Castings of up to 5 kg, still hot and with sharp flash, are dropped on this table by a picker and taken off by hand. Design its top.

Zero is the front edge, in the middle. Underneath are two lengthwise bearers, 560 mm long and 40 mm deep, lying 27 to 67 mm and 383 to 423 mm back. Two cross members join them at 202 mm left and right. Each has 8.5 mm holes at 112 and 342 mm back, with access for a socket from below. A column 120 mm wide stands behind the rear bearer, with its face at 423 mm, from 4 to 124 mm left of the middle.

The upper face must be unbroken so that nothing catches a casting. Cover the bearers from the front and sides. Release spray lands on it; make 40 a year.

A tray in 2 mm stainless steel 1.4301, laser-cut and bent, gives a smooth face and stiff edges from one blank. It is left uncoated. Powder coating on DC01 would keep spray off the rims, but on the upper face hot castings scorch it and flash cuts it through, and the bare DC01 then rusts.

It is 600 x 420 mm. The length covers the 560 mm bearers with 18 mm inside each side rim, and the depth stops 3 mm short of the column. Rims at front and sides reach 52 mm below the top face, 10 mm lower than the bearers. The back stays open, where the rear bearer closes it all but 18 mm at each side.

There are no holes. Four M6 studs, also of stainless steel, are to be welded underneath, at the holes in the cross members, and take nuts from below. They are bought parts, which the program leaves out.

The front rim fits between the side rims with 0.3 mm at each end, so the corners need no welding. Cut edges are broken by 0.3 mm because operators reach over them.

CAD program (build123d, mm):

```python
"""Table top."""

import math
from build123d import *

TABLE_SHEET = 2  # stainless steel 1.4301, left uncoated
EDGE_BREAK = 0.3  # on cut edges that a hand meets
TABLE_L = 600
TABLE_W = 420
TABLE_EDGE = 52
AXES = {"x": Vector(1, 0, 0), "y": Vector(0, 1, 0), "z": Vector(0, 0, 1)}


def plane(axis, level):
    return {"x": Plane.YZ.offset(level), "y": Plane.XZ.offset(-level), "z": Plane.XY.offset(level)}[axis]


def block(xs, ys, zs, mode=Mode.ADD):
    with Locations((sum(xs) / 2, sum(ys) / 2, sum(zs) / 2)):
        Box(*(abs(b - a) for a, b in (xs, ys, zs)), mode=mode)


def outline(on, points):
    """A closed sketch; a third number rounds that corner."""
    with BuildSketch(on) as sketch:
        Polygon(*[p[:2] for p in points], align=None)
        for radius in {p[2] for p in points if p[2:] and p[2]}:
            fillet([v for v in sketch.vertices() if any(p[2:] == (radius,) and math.dist(p[:2], (v.X, v.Y)) < 1e-6 for p in points)], radius)
    return sketch.sketch


def prism(axis, start, end, points, mode=Mode.ADD):
    extrude(outline(plane(axis, start), points), amount=end - start, dir=AXES[axis], mode=mode)


def bent(axis, start, end, path, t):
    """Sheet with square bends of inside radius t; the metal lies to the left of the path."""
    ways = [(Vector(b) - Vector(a)).normalized() for a, b in zip(path, path[1:])]
    near, far = [], []
    for p, before, after in zip(path, [ways[0], *ways], [*ways, ways[-1]]):
        turn = round(before.cross(after).Z)
        step = before + after if turn else before
        near.append((*p, {1: 2 * t, 0: 0, -1: t}[turn]))
        far.append((p[0] - step.Y * t, p[1] + step.X * t, {1: t, 0: 0, -1: 2 * t}[turn]))
    prism(axis, start, end, near + far[::-1])


def break_edges(part, t):
    """Chamfers the outline and the windows of a piece of sheet, on both sides."""
    rims = [face for face in part.faces() if 2 * face.area < t * sum(edge.length for edge in face.edges()) and not any(edge.is_closed for edge in face.edges())]
    edges = [edge for face in rims for edge in face.edges()]
    chamfer([edge for edge in edges if edges.count(edge) == 1], EDGE_BREAK)


broken = True

half, t = TABLE_L / 2, TABLE_SHEET
with BuildPart() as part:
    bent("y", 2 * t + 1, TABLE_W, [(half, -TABLE_EDGE), (half, 0), (-half, 0), (-half, -TABLE_EDGE)], t)
    bent("x", 2 * t + 1 - half, half - 2 * t - 1, [(20, 0), (0, 0), (0, -TABLE_EDGE)], t)
    block((t + 0.3 - half, half - t - 0.3), (0, t), (-TABLE_EDGE, -3 * t))
    for side in (-1, 1):
        block((side * half, side * (half - t)), (0, 20), (-TABLE_EDGE, -3 * t))
    if broken:
        break_edges(part, t)

result = part.part
```
